The suction fan of a window cleaning robot has an impeller whose blades are open on the inlet side, and this part closes them and turns with them at 25,000 rpm. Measure from the flat deck below it: a fixed inlet tube, 24.9 mm across at its top, rises 2.7 mm from the deck on the fan's axis. The blades' edges face the deck at 4.4 mm, each with a fusible ridge 0.3 mm high. There are nine, 1.1 mm thick at the edge and 1.35 mm at the root, swept by 60 degrees from a radius of 14.5 mm to one of 30.2 mm, under a PC-ABS disc 64 mm across. Seen from above, each runs outward clockwise, along an arc that has turned by 36 degrees at a radius of 22.35 mm. Little air may slip back from the rim to the inlet, against 3000 Pa, and nothing may touch the deck. Up to a radius of 34 mm the deck is clear. Production is 60,000 a year.

The blades are PC-ABS, so the shroud is too: like plastics weld well by ultrasound. It is moulded in a plain two-plate mould, parted at the face toward the blades.

The plate is 64 mm across, like the disc, and 1.6 mm thick. Nine grooves, 0.5 mm deep and 1.12 mm wide, take the 1.1 mm blade edges. They centre the shroud and hold its angle while the ridges melt, so no fixture has to find the blades.

The leak back to the inlet is limited by a collar round the eye. Its bore is 26 mm, about 0.6 mm clear of the fixed tube all round, and it overlaps the tube by at least 1.6 mm once the ridges have melted. The escaping air must pass this narrow gap. The collar ends at least 0.8 mm above the deck, so it runs free.

CAD program (OpenSCAD, mm):

```openscad
// Impeller shroud, as it lies in the fan before welding; the deck is at z = 32, and the blades are above.

$fn = 180;
eps = 0.01;

SHEET = 2;
COVER_Z = 30;
DECK_Z = COVER_Z + SHEET;
IMPELLER_R = 32;
EYE_R = 13;
BLADES = 9;
BLADE_SWEEP = 60;
BLADE_T = 1.1;
SHROUD_Z = 35;
BLADE_Z = 36.1;
IMPELLER_T = 1.6;

// Point on the blade's centre line, at radius r and a part of the sweep
function at(r, part) = r * [cos(BLADE_SWEEP * part), -sin(BLADE_SWEEP * part)];

// Centre of the circle through three points
function arc_centre(a, b, c) =
    let (u = b - a, v = c - a, uu = u * u, vv = v * v)
    a + [v.y * uu - u.y * vv, u.x * vv - v.x * uu] / (2 * cross(u, v));

// Points of an arc from angle a to angle b, from step "first" to step "last" of n
function arc(centre, r, a, b, n, first, last) =
    [for (i = [first:last]) let (t = a + (b - a) * i / n) centre + r * [cos(t), sin(t)]];

// One backward-curved blade, seen along the axis.
module blade(thick) {
    inner = EYE_R + 1.5;
    outer = IMPELLER_R - 1.8;
    start = at(inner, 0);
    end = at(outer, 1);
    centre = arc_centre(start, at((inner + outer) / 2, 0.6), end);
    r = norm(start - centre);
    a = atan2(start.y - centre.y, start.x - centre.x);
    b = atan2(end.y - centre.y, end.x - centre.x);
    n = 40;   // steps along the blade
    m = 24;   // steps around each rounded end
    polygon(concat(
        arc(centre, r + thick / 2, b, a, n, 0, n),
        arc(start, thick / 2, a, a + 180, m, 1, m - 1),
        arc(centre, r - thick / 2, a, b, n, 0, n),
        arc(end, thick / 2, b + 180, b + 360, m, 1, m - 1)
    ));
}

top = SHROUD_Z + IMPELLER_T;

difference() {
    rotate_extrude()
        polygon([
            [EYE_R, top],
            [IMPELLER_R, top],
            [IMPELLER_R, SHROUD_Z],
            [EYE_R + 1.4, SHROUD_Z],
            [EYE_R + 1.3, DECK_Z + 0.8],
            [EYE_R + 0.1, DECK_Z + 0.8]
        ]);

    // grooves that fit the blades, and centre the shroud for welding
    for (i = [0:BLADES - 1])
        rotate([0, 0, i * 360 / BLADES])
            translate([0, 0, BLADE_Z])
                linear_extrude(top - BLADE_Z + eps)
                    blade(BLADE_T + 0.02);
}
```
